- Bottom lid of a sealed motor box in a pool robot. It carries the control board and is the box's foot on the chassis.
- Datum: the joint face, z up, x and y from the box's centre.
- The box's flange is 302 × 116 mm with corners of radius 26. An O-ring of 3 mm cord lies in a groove in it, 2.3 deep, whose middle line measures 280 × 94 mm. Fourteen bores of 2.9 mm stand at y ±53.5, every 60 mm from x -120 to 120, and at x ±146.5, y ±22.
- The box's opening is 272 × 86 mm.
- The board's underside lies at z 8, its four holes at x -125 and -41, y ±32.
- Chassis posts end at z -3, at x ±92, y ±66. Other parts of the robot set the box's position sideways. Floor ribs below reach z -10.5, and z -6 at y ±66.
- Water at 2.5 m depth, outside only.
- 20,000 a year.

At 2.5 m the water presses with 0.0245 N/mm², about 645 N inside the O-ring. It pushes the lid shut, so the question is stiffness. I mould it in PP with 30 % glass, as a flat 3 mm plate.

Eight cross ribs, 6.5 mm deep and 30 mm apart, and one long rib stand on the wet side, so the sealing face stays plain. One rib with its strip of plate carries 0.78 N m over a 92 mm span, about 16 MPa at the rib's edge. The ribs stay 1 mm above the chassis.

The flat face squeezes the 3 mm cord by 0.7 mm. Fourteen screws, at most 60 mm apart along the sides, hold it. A low ring inside fits the opening with 0.3 mm of room and centres the lid.

Four posts lift the board to z 8. Ears at the sides rest on the chassis posts. Their holes are 4.5 mm wide, so the box can settle where its neighbours place it.

The model, in FreeCAD:

```python
"""Box lid. The joint face, z 0 in the brief, lies at z 38 here; x and y are the same."""

import math
import FreeCAD as App
import Part
from FreeCAD import Vector

THICK_WALL = 3.0
LOW_DRAFT = 0.6  # cores, ribs and posts
UNIT_SCREW_X, UNIT_SCREW_Y = 92, 66
BOX_X = 139
BOX_Y = 46
BOX_R = 14
BOX_Z = 38
BOX_FLANGE = 12
BOX_SCREWS = [(x, side * (BOX_Y + 7.5)) for x in range(-120, 121, 60) for side in (1, -1)] + [(end * (BOX_X + 7.5), side * 22) for end in (1, -1)
    for side in (1, -1)]
BOARD_X = -83
BOARD_Z = 46
BOARD_HOLES = (84, 64)
CLEAR = 3.9
SMALL_PILOT = 2.3
SMALL_BOSS_D = 6
X, Y, Z = Vector(1, 0, 0), Vector(0, 1, 0), Vector(0, 0, 1)
CORNERS = [(1, 1), (-1, 1), (-1, -1), (1, -1)]


def slope(length, draft=LOW_DRAFT):
    return length * math.tan(math.radians(draft))


def peg(at, way, d, length, draft=LOW_DRAFT):
    """A boss or hole that starts at d across and narrows along way."""
    return Part.makeCone(d / 2, d / 2 - slope(length, draft), length, at, way)


def pilot(at, way, depth, d):
    """The cored hole for a thread-forming screw."""
    return peg(at, way, d + 0.1, depth)


def pad(at, way, along, length, width, height, draft=LOW_DRAFT):
    """A rib, pad or pocket of length x width that narrows along way."""
    across, wires = way.cross(along), []
    for rise in (0, height):
        less = slope(rise, draft)
        points = [at + way * rise + along * (sx * (length / 2 - less)) + across * (sy * (width / 2 - less)) for sx, sy in CORNERS]
        wires.append(Part.makePolygon(points + points[:1]))
    return Part.makeLoft(wires, True, True)


def box_outline(out, z):
    r = BOX_R + out
    arcs = []
    for i, (sx, sy) in enumerate(CORNERS):
        centre = Vector(sx * (BOX_X - BOX_R), sy * (BOX_Y - BOX_R), z)
        angles = [math.radians(90 * i + a) for a in (0, 45, 90)]
        arcs.append([centre + Vector(r * math.cos(a), r * math.sin(a), 0) for a in angles])
    edges = []
    for i, arc in enumerate(arcs):
        edges.append(Part.Arc(*arc).toShape())
        edges.append(Part.LineSegment(arc[2], arcs[(i + 1) % 4][0]).toShape())
    return Part.Wire(edges)


BOARD_SCREWS = [(BOARD_X + sx * BOARD_HOLES[0] / 2, sy * BOARD_HOLES[1] / 2) for sx, sy in CORNERS]

under = BOX_Z - THICK_WALL
plate = Part.Face(box_outline(BOX_FLANGE, under)).extrude(Z * THICK_WALL)
slots = []
for x in (UNIT_SCREW_X, -UNIT_SCREW_X):
    slots.append(Part.makeBox(14, 2 * UNIT_SCREW_Y, THICK_WALL, Vector(x - 7, -UNIT_SCREW_Y, under)))
    slots += [Part.makeCylinder(7, THICK_WALL, Vector(x, y, under)) for y in (UNIT_SCREW_Y, -UNIT_SCREW_Y)]
plate = plate.multiFuse(slots).removeSplitter()

holes = [Part.makeCylinder(CLEAR / 2, THICK_WALL + 2, Vector(x, y, under - 1)) for x, y in BOX_SCREWS]
# with play: other parts of the robot place the box
holes += [Part.makeCylinder(CLEAR / 2 + 0.3, THICK_WALL + 2, Vector(sx * UNIT_SCREW_X, sy * UNIT_SCREW_Y, under - 1)) for sx, sy in CORNERS]
plate = plate.cut(Part.makeCompound(holes))

# pilot
less = slope(3, 3)
outer = Part.makeLoft([box_outline(-THICK_WALL - 0.3, BOX_Z), box_outline(-THICK_WALL - 0.3 - less, BOX_Z + 3)], True, True)
inner = Part.makeLoft([box_outline(-THICK_WALL - 2.3, BOX_Z), box_outline(-THICK_WALL - 2.3 + less, BOX_Z + 3)], True, True)
rim = outer.cut(inner)

ribs = [pad(Vector(x, 0, under + 1), -Z, Y, 2 * BOX_Y, 2, 7.5) for x in range(-105, 106, 30)]
ribs.append(pad(Vector(0, 0, under + 1), -Z, X, 2 * BOX_X - 10, 2, 7))
bosses = [peg(Vector(x, y, BOARD_Z), -Z, SMALL_BOSS_D, BOARD_Z - BOX_Z + 1, -LOW_DRAFT) for x, y in BOARD_SCREWS]
lid = plate.multiFuse([rim] + ribs + bosses).removeSplitter()
lid = lid.cut(Part.makeCompound([pilot(Vector(x, y, BOARD_Z), -Z, 8.8, SMALL_PILOT) for x, y in BOARD_SCREWS]))

result = lid
Part.show(result)
```
